Both ends of a mobile robot's base need an outer cover above the scanner slot. It fills the height from 213 mm above the floor to the underside of a plate at 286 mm, and follows that plate's edge: flat to 78 mm each side of the middle, then bowed back at 800 mm radius. The side covers begin 203.8 mm from the middle. Brackets behind its top edge hold it. A depth camera looks out at 256 mm; its nose is 84 mm wide and 20 mm high, and ends 2 mm behind the cover. A black panel 12 mm further in should show below the camera as a dark field. The cover meets knocks and oil mist, and 200 are made a year.

The plate above gives the curve, and a gentle 800 mm bow is easy to roll. So I use 1.5 mm DC01 steel, laser-cut and rolled, to which the brackets can be welded.

From the flat middle each side is rolled through 8 degrees and then runs straight for 14 mm, as the ends of a rolled sheet do. The straight departs from the bow by only 14²/1,600 = 0.12 mm. It ends 203.2 mm from the middle, which leaves a 0.6 mm seam.

The camera's window is 82 x 18 mm with 8 mm corners. It is 1 mm smaller all round than the camera's nose, so no gap shows.

A notch in the lower edge bares the black panel. It is 356 mm wide at the bottom, 314 mm at the top and 25 mm high. A 9 mm strip remains between it and the window.

The part in build123d (millimetres):

```python
"""Upper end cover."""

import math
from collections import namedtuple
from build123d import *

Way = namedtuple("Way", "start heading steps")  # a sheet's outer face: (length, 0) runs straight, (radius, angle) turns left
HALF_L = 405
FLAT_HALF = 78
BOW_R = 800
SKIN = 1.5
UPPER_Z = 213
BAND_Z = 286
UPPER_BOW, UPPER_LAND = 8, 14  # the upper end cover stops on the bow
END_NOTCH = (178, 157)
NOTCH_Z = 238
CAMERA_Z = 256
CAMERA_WINDOW = (82, 18)
X, Y, Z = Vector(1, 0, 0), Vector(0, 1, 0), Vector(0, 0, 1)


def polar(r, angle, z=0):
    return Vector(r * math.cos(math.radians(angle)), r * math.sin(math.radians(angle)), z)


def way_edges(way, inset=0):
    """The lines and arcs of a way, moved to its left by inset."""
    at, ahead, edges = Vector(*way.start), polar(1, way.heading), []
    for size, angle in way.steps:
        left = ahead.rotate(Axis.Z, 90)
        if angle:
            centre = at + left * size
            edges.append(Edge.make_three_point_arc(*(centre - left.rotate(Axis.Z, a) * (size - inset) for a in (0, angle / 2, angle))))
            at, ahead = centre - left.rotate(Axis.Z, angle) * size, ahead.rotate(Axis.Z, angle)
        else:
            edges.append(Edge.make_line(at + left * inset, at + ahead * size + left * inset))
            at += ahead * size
    return edges


def strip(way, outer, inner, z=0):
    a, b = way_edges(way, outer), way_edges(way, inner)
    return Pos(0, 0, z) * Face(Wire([*a, Edge.make_line(a[-1] @ 1, b[-1] @ 1), *b, Edge.make_line(b[0] @ 0, a[0] @ 0)]))


def bow_way(inset, angle, land):
    """The middle of the front."""
    r = BOW_R - inset
    start = Vector(BOW_R - HALF_L, FLAT_HALF) + polar(r, 180 - angle) + polar(land, 90 - angle)
    return Way((start.X, start.Y), 270 - angle, [(land, 0), (r, angle), (2 * FLAT_HALF, 0), (r, angle), (land, 0)])


UPPER_END_WAY = bow_way(0, UPPER_BOW, UPPER_LAND)
FRONT = Plane((-HALF_L - 5, 0, 0), x_dir=Y, z_dir=X)  # sketches on it are (y, z)


def notch(half, z0, z1, radius):
    """A trapezoid standing on z0."""
    with BuildSketch() as shape:
        Polygon((-half[0], z0), (half[0], z0), (half[1], z1), (-half[1], z1), align=None)
        fillet(shape.vertices().group_by(Axis.Y)[-1], radius)
    return shape.sketch


with BuildPart() as cover:
    extrude(strip(UPPER_END_WAY, 0, SKIN, UPPER_Z), BAND_Z - UPPER_Z, dir=Z)
    with BuildSketch(FRONT):
        add(notch(END_NOTCH, UPPER_Z, NOTCH_Z, 14))
        with Locations((0, CAMERA_Z)):
            RectangleRounded(*CAMERA_WINDOW, 8)
    extrude(amount=30, mode=Mode.SUBTRACT)

result = cover.part
```
